Eight small worm drives move the joints of each robot hand, so we need 800 of these a year. The part carries the worm, keeps grease round it, and is fitted together with the motor.

Datum is the mesh, on the worm's axis; the motor's face is 10 mm back. The worm's thread is 5.2 mm across, from 2.9 mm back to 2.6 mm ahead. Its nose, 2.36 mm, ends 3.8 mm ahead and needs support round it and at its end. A collar of 4.8 mm runs against a bush, 5.72 mm outside, that fills 5.3 to 10 mm back. The wheel is 4 mm wide: 13.5 mm across at 8.07 mm between centres, or 18.4 mm at 10.5, with its middle 0.8 mm further ahead. Thrust reaches 190 N from the drive and 260 N when a thumb is knocked, either way. The housing has the motor's 8.02 mm bore, which in some drives narrows to 6.8 mm from 4.6 mm behind the mesh onwards.

The nose needs a bearing and the rear bush a seat on the same line, so I turn both in one piece of phosphor bronze and let the nose run directly in it.

The foot is 8 mm across and fits the motor's bore, which aligns worm and motor. From 4.6 mm behind the mesh the body is 6.6 mm, to pass the narrower housings. Inside, a 5.5 mm bore clears the thread and holds grease. It ends in a blind 2.4 mm bore for the nose, whose floor takes the thrust one way.

A flat 1.7 mm from the axis opens the bore by 4.3 mm, just enough for the 4 mm wheel. The mesh pushes the worm away from the wheel, onto the closed side. Near the nose the flat steps down to 1 mm, because the larger wheel would touch there.

A 1.5 mm cross hole on the foot's edge, 8.4 mm back, takes a spring pin that lies half in the housing. It holds the cage against the 260 N either way and sets the opening towards the wheel.

The part in CadQuery (millimetres):

```python
"""Worm cage. Carries the worm at both ends and holds its grease; the flat opens it to the wheel."""

import cadquery as cq

LEAD = 0.3  # lead-in chamfers
DRIVE_PIN = 1.5
MOTOR_D = 8
WORM_SEAT = 5.3
MOTOR_FACE = 10
WORM_NOSE = 2.4
CAGE_D = 6.6
CAGE_BORE = 5.5
CAGE_SEAT = 5.7
CAGE_FOOT = 4.6  # back from the mesh to its thick end
CAGE_FLOOR = 2.8
CAGE_PAD = 3.85  # where the nose bears
CAGE_END = 4.6
CAGE_FLAT = 1.7  # from the axis
CAGE_OPEN = 6  # back from the mesh to the end of its flat
CAGE_STEP = (1, 2)
CAGE_PIN = (MOTOR_D / 2, -8.4)  # lies half in the cage's foot and half in the housing: it takes the worm's thrust both ways, clocks the cage, and wedges it into its saddle

foot, seat, r, inside, nose = MOTOR_D / 2, CAGE_SEAT / 2, CAGE_D / 2, CAGE_BORE / 2, WORM_NOSE / 2

cage = (
    cq.Workplane("XZ")
    .polyline([
        (seat, -MOTOR_FACE),
        (foot, -MOTOR_FACE),
        (foot, -CAGE_FOOT),
        (r, -CAGE_FOOT),
        (r, CAGE_END - LEAD),
        (r - LEAD, CAGE_END),
        (0, CAGE_END),
        (0, CAGE_PAD),
        (nose, CAGE_PAD),
        (nose, CAGE_FLOOR),
        (inside, CAGE_FLOOR),
        (inside, -WORM_SEAT),
        (seat, -WORM_SEAT),
    ])
    .close()
    .revolve(360, (0, 0, 0), (0, 1, 0))
)

flat = cq.Workplane("XY", origin=(CAGE_FLAT, -MOTOR_D, -CAGE_OPEN)).box(
    MOTOR_D - CAGE_FLAT, 2 * MOTOR_D, CAGE_OPEN + CAGE_END, centered=False
)
# clears the larger wheel
step = cq.Workplane("XY", origin=(CAGE_STEP[0], -MOTOR_D, CAGE_STEP[1])).box(
    MOTOR_D - CAGE_STEP[0], 2 * MOTOR_D, CAGE_END - CAGE_STEP[1], centered=False
)
pin = cq.Workplane("XZ").center(*CAGE_PIN).circle(DRIVE_PIN / 2).extrude(MOTOR_D, both=True)

result = cage.cut(flat).cut(step).cut(pin)
```
